A floor-standing dispensing machine has a cabinet frame of steel tube. This member joins the front and rear leg along the bottom of one side.

- The legs are 38.1 mm square steel tube, with 624.8 mm between their facing sides.
- It must lie flush with the legs' inner and outer faces. Its underside is level with their lower ends, 96 mm above the floor.
- A side panel sits in the opening above it and needs a straight upper edge.
- At the front, a block that holds a levelling foot joins its inner face.
- A lift truck may take the machine at mid-length of this member: half of 200 kg, so 1,000 N.
- The frame is coated after it is joined. Dry factory floor.
- 120 a year.

Flush faces on both sides call for the legs' own section, so I take 38.1 mm square box tube in S235, with a 3 mm wall. It is sawn square to 624.8 mm and welded between the legs.

Lifted at the middle, it sees 1,000 x 625/4 = 156 N m. The section modulus is about 4,200 mm³ at the vent hole, which gives 37 MPa, far below the 235 MPa yield. The 3 mm wall also takes a fillet weld without burning through.

Welding closes both ends against the legs and would trap hot air. A 4.5 mm hole in the middle of the underside vents it. There it can't be seen and doesn't collect dirt.

CAD program (CadQuery, mm):

```python
"""Side sill."""

import cadquery as cq

CLEARANCE = {3: 3.4, 4: 4.5, 5: 5.5, 6: 6.6, 8: 9}
DEPTH = 701
TUBE = 38.1
TUBE_WALL, TUBE_CORNER = 3, 1.2
CLEAR_D = DEPTH - 2 * TUBE


def box_tube(length, width, height, wall=TUBE_WALL):
    bore = cq.Workplane("XY").box(length, width - 2 * wall, height - 2 * wall)
    return cq.Workplane("XY").box(length, width, height).edges("|X").fillet(TUBE_CORNER).cut(bore)


def make_side_sill():
    sill = box_tube(CLEAR_D, TUBE, TUBE)
    # vent for welding
    vent = cq.Workplane("XY", origin=(0, 0, -TUBE / 2)).circle(CLEARANCE[4] / 2).extrude(TUBE_WALL)
    return sill.cut(vent)


result = make_side_sill()
```
